Between a steel shelf on the frame and the flank of a formed plastic cover, a bracket has to hold the cover's free edge on each side of an indoor robot, so 400 are needed a year. Take the screw point on the cover's outer skin as datum: the wall is 3.2 mm thick there and leans outward about 5° toward the top, an M4 screw with a 20 mm washer comes from outside through a 10 mm hole in it, and the shelf's upper face lies 18 mm lower, with M4 threads 122 and 146 mm inward. The cover can be a couple of millimetres off its place, and a visitor's hand may push on it with 30 N.

A strip of 2 mm aluminium with one bend spans the gap: a long foot on the shelf and a short upright behind the cover. The upright follows the wall's 5° lean and stands 0.4 mm clear of it, so the screw draws the cover onto a face that fits it.

The cover's place varies, so the two foot holes are slots, 4.5 × 9 mm along the strip. They let the stay move 2.5 mm in or out before it is tightened. Up, down and sideways, the cover's 10 mm hole gives 3 mm round the screw. The upright has a hole for a pressed-in M4 nut, because its back can't be reached once the cover is on.

A push of 30 N acts 17 mm above the foot, or 0.51 Nm. At a slot the 18 mm strip keeps 13.5 mm, which is 9 mm³ and 57 MPa, under a third of the yield of 5052-H32. Laser cutting and one bend suit this number, and tumbling takes the burrs off.

The part in OpenSCAD (millimetres):

```openscad
// Skirt stay. From the steel shelf out to the cover's flank, near its free edge.
// The origin is the screw point on the outer skin, and -Y points out.

$fn = 96;
EPS = 0.01;

CLINCH_HOLE = 5.4;
SHEET = 2;
THICK_SHEET = 3;
WALL = 3.2;
SKIN_LEAN = 4.9738;  // the skin's angle from upright at the screw point

PIVOT_Z = 96;
ARM_TOP = 22;
SPRING_FITTED = 70;
SPRING_POCKET = [27, 4];
SPRING_Z = PIVOT_Z + ARM_TOP - SPRING_POCKET[1];
SPRING_TOP = SPRING_Z + SPRING_FITTED;
STAY_Z = 205;
STAY_WIDTH = 18;
STAY_EDGE = 9;
STAY_GAP = 0.4;
STAY_FEET = [[0, 122], [0, 146]];
STAY_SLOT = [4.5, 9];
BRIDGE_TOP = SPRING_TOP + THICK_SHEET;

// Points in YZ
INWARD = [cos(SKIN_LEAN), sin(SKIN_LEAN)];
STAY_FACE = (WALL + STAY_GAP) * INWARD;
MIDDLE = STAY_FACE + SHEET / 2 * INWARD;

function stay_y(z) = MIDDLE[1 - 1] - (z - MIDDLE[1]) * tan(SKIN_LEAN);

function arc(centre, r, from, to, steps = 32) =
    [for (i = [0:steps])
        let (a = from + (to - from) * i / steps)
        centre + r * [cos(a), sin(a)]];

// Sheet along a path in YZ, bent to an inner radius of one thickness.
module bent_section() {
    foot = BRIDGE_TOP + SHEET / 2 - STAY_Z;
    foot_end = STAY_FEET[1][1] + STAY_EDGE;
    top = [stay_y(STAY_EDGE), STAY_EDGE];
    radius = 1.5 * SHEET;
    bend = [stay_y(foot) + radius / tan(45 + SKIN_LEAN / 2), foot + radius];

    polygon(concat(
        [top - SHEET / 2 * INWARD],
        arc(bend, radius + SHEET / 2, 180 + SKIN_LEAN, 270),
        [[foot_end, foot - SHEET / 2], [foot_end, foot + SHEET / 2]],
        arc(bend, radius - SHEET / 2, 270, 180 + SKIN_LEAN),
        [top + SHEET / 2 * INWARD]
    ));
}

// A slot of width and height, longer along Y.
module slot(size) {
    hull()
        for (side = [-1, 1])
            translate([0, side * (size[1] - size[0]) / 2])
                circle(d = size[0]);
}

difference() {
    rotate([90, 0, 90])
        linear_extrude(height = STAY_WIDTH, center = true)
            bent_section();

    for (foot = STAY_FEET)
        translate([foot[0], foot[1], BRIDGE_TOP - STAY_Z])
            linear_extrude(height = 2 * (SHEET + EPS), center = true)
                slot(STAY_SLOT);

    translate([0, STAY_FACE[0], STAY_FACE[1]])
        rotate([SKIN_LEAN - 90, 0, 0])
            translate([0, 0, -EPS])
                cylinder(d = CLINCH_HOLE, h = 2 * SHEET + EPS);
}
```
